When a 1 kg walking robot falls backwards, it lands on the lower end of its upright computer board, where the memory card sticks out. Design the bumper that takes the blow. Measured from the board's centre, the board is 30 mm wide, 65 high and 1.4 thick, and its lower holes are at ±11.5 across and 29 down. Screws of 2.2 mm with 4.2 mm heads pass through these from the outer face into 5.5 mm posts behind. On the outer face the card holder lies between -4 and +8 across, with plus to the left as one looks at that face, and is 1.4 high; the card may stand 2.5 mm past the board's lower edge. A socket 3.3 mm high has its lower edge 25.7 mm down, at one side. The robot is used indoors, and 10 guards are needed a year.

The guard has to touch the floor before board, card or sockets do. It stands 4 mm out from the board's face, more than the 3.3 mm socket, 1 mm past each side and 7 mm past the lower edge. It ends 26.2 mm below the centre, just short of the socket.

The card sits in a pocket 13 mm wide and 1.8 mm deep that runs 3 mm past the board's edge. Below it there are still 4 mm of solid nylon, and 2.2 mm in front. The lip under the board keeps 0.3 mm away from its edge.

The board's two lower screws hold the guard too. Slots let their heads down to a floor of 1.6 mm, so the heads don't stand out and catch the blow.

PA12 is tough and gives a little. Sintering makes the pocket and the slanted slots in one go, and the lower and upright outer edges are rounded to 3 mm.

The model, in OpenSCAD:

```openscad
// Card guard. A bumper over the computer's lower end and its memory card, under the two lower screws.
//
// The origin is the centre of the board's inner face; the outer face looks towards -x, y runs across and z up.

$fn = 96;

COMPUTER = [30, 65, 1.4];
COMPUTER_HOLES = [23, 58];
GUARD_WALL = 1.6;

width = COMPUTER[0];
length = COMPUTER[1];
thick = COMPUTER[2];
radius = 3;
eps = 0.01;

// Extrudes a sketch along x, between two coordinates; the sketch's coordinates are (y, z).
module prism(start, end) {
    translate([start, 0, 0])
        rotate([90, 0, 90])
            linear_extrude(end - start)
                children();
}

module window(u0, u1, v0, v1) {
    translate([u0, v0])
        square([u1 - u0, v1 - v0]);
}

module slot(a, b, width) {
    hull()
        for (p = [a, b])
            translate(p)
                circle(d = width);
}

// An upright post with a round lower end, standing on z = 0.
module post(r, h) {
    rotate_extrude()
        translate([0, r]) {
            intersection() {
                circle(r);
                translate([0, -r])
                    square([r, r + eps]);
            }
            square([r, h - r]);
        }
}

// A block with its upright and bottom edges rounded.
module bumper(x0, x1, y0, y1, z0, z1, r) {
    hull()
        for (x = [x0 + r, x1 - r], y = [y0 + r, y1 - r])
            translate([x, y, z0])
                post(r, z1 - z0);
}

difference() {
    bumper(-thick - 4, 7, -width / 2 - 1, width / 2 + 1, -length / 2 - 7, -length / 2 + 6.3, radius);

    prism(-thick, 10)
        window(-width, width, -length / 2 - 0.3, 0);
    prism(-thick - 1.8, -thick + eps)
        window(-4.5, 8.5, -length / 2 - 3, 0);

    for (side = [-1, 1]) {
        y = side * COMPUTER_HOLES[0] / 2;
        z = -COMPUTER_HOLES[1] / 2;
        prism(-10, 0)
            translate([y, z])
                circle(d = 2.6);
        prism(-10, -thick - GUARD_WALL)
            slot([y, z], [y + side * 8, z + 8], 4.8);
    }
}
```
